Fixed contact on the outgoing side of a 12 kV switch pole. Both the load switch and the earthing switch close on it.

- Datum: the load switch's shaft, u to the right, v up; depths from the pole's middle plane.
- Load-switch blades: a pair 30 mm wide, hanging straight down when closed, tips at v = -90. They stand 8.2 mm apart when free and 10 mm when closed.
- Earthing blades: a pair 24 mm wide on a shaft at u = -136, v = 0, with tips at radius 102. Closed, they point 45° down to the right. They stand 9 mm apart when free and 10 mm when closed.
- Insulating rail: its lugs lie 5 mm in front of the plane, with 9 mm holes at u = ±11, v = -112.
- Outgoing bar, up to 32 mm wide: it lies 5 mm behind the plane, below v = -127, with 9 mm holes at u = 0, v = -137 and -157.
- 630 A; 25 kA for 1 s, also to earth; 63 kA making; 1,000 operations in SF6.
- 5,400 needed yearly.

Two switches meet the same outgoing conductor here, so I make both their tongues in one piece of copper. An earth fault then crosses no bolted joint between the tongue and the outgoing bar's seat.

The outline is laser cut from 10 mm plate, the thickness to which both blade pairs must spread. All edges are milled to a 4 mm radius. That leaves a 2 mm nose, which enters either pair and wedges it open. Silver plating follows.

- **Switch tongue:** 30 mm wide, ending at v = -68, so the blades overlap it by 22 mm. 630 A / 286 mm² = 2.2 A/mm².
- **Earthing tongue:** a 26 mm arm reaching up to the left, with a round end. The earthing blades overlap it by 19 mm. At 25 kA it carries 25,000 / 246 = 102 A/mm² for 1 s.
- **Body:** 44 mm wide, which takes the rail's two screws side by side.
- **Threads:** four M8 through the plate. The rail is screwed on from the front, the outgoing bar from behind.

CAD program (FreeCAD, mm):

```python
"""Lower contact."""

import math
import FreeCAD as App
import Part
from FreeCAD import Vector

EARTH_U = -102
SWITCH_U = 34
SHAFT_GAP = SWITCH_U - EARTH_U
THROW = 70
CONTACT_T = 10
CONTACT_W = 30
CONTACT_R = 68
LEAD_R = 4
EARTH_R = 90
EARTH_REST = -115
RAIL_SCREWS = [(-11, -112), (11, -112)]
DROPPER_SCREW_V = (-137, -157)
TAP_D = 8


def polar(radius, angle, about=(0, 0)):
    return about[0] + radius * math.cos(math.radians(angle)), about[1] + radius * math.sin(math.radians(angle))


def at(point):
    """A point (u, v) on the front face of the contact; y runs to the rear."""
    return Vector(point[0], -CONTACT_T / 2, point[1])


def rounded(before, here, after):
    """Start, middle and end of the arc that rounds the corner (u, v, radius)."""
    corner, radius = at(here), here[2]
    back, on = (at(before) - corner).normalize(), (at(after) - corner).normalize()
    half = back.getAngle(on) / 2
    leg, rise = radius / math.tan(half), radius / math.sin(half) - radius
    return corner + back * leg, corner + (back + on).normalize() * rise, corner + on * leg


lead, body, shoulder, foot, half, slope = CONTACT_W / 2, 22, -98, DROPPER_SCREW_V[1] - 11, 13, 138
tongue = polar(EARTH_R + 6, EARTH_REST + THROW, (-SHAFT_GAP, 0))
# The tongue's round end runs from upper through tip to lower
upper, tip, lower = (polar(half, slope + turn, tongue) for turn in (-90, 0, 90))
roots = [(u, v + (u - start) * math.tan(math.radians(slope)), 5) for u, (start, v) in ((-lead, upper), (-body, lower))]

points = [lower, roots[1], (-body, foot, 8), (body, foot, 8), (body, shoulder - 4, 5), (lead, shoulder + 3, 5),
          (lead, -CONTACT_R, 5), (-lead, -CONTACT_R, 5), roots[0], upper]
edges = []
last = at(lower)
for before, here, after in zip(points, points[1:], points[2:]):
    start, middle, end = rounded(before, here, after)
    edges.append(Part.LineSegment(last, start).toShape())
    edges.append(Part.Arc(start, middle, end).toShape())
    last = end
edges.append(Part.LineSegment(last, at(upper)).toShape())
edges.append(Part.Arc(at(upper), at(tip), at(lower)).toShape())

contact = Part.Face(Part.Wire(edges)).extrude(Vector(0, CONTACT_T, 0))
rims = [e for e in contact.Edges if abs(abs(e.CenterOfMass.y) - CONTACT_T / 2) < 1e-3]
contact = contact.makeFillet(LEAD_R, rims)

taps = [Part.makeCylinder(TAP_D / 2, 2 * CONTACT_T, Vector(u, -CONTACT_T, v), Vector(0, 1, 0))
        for u, v in RAIL_SCREWS + [(0, v) for v in DROPPER_SCREW_V]]

result = contact.cut(taps)
Part.show(result)
```
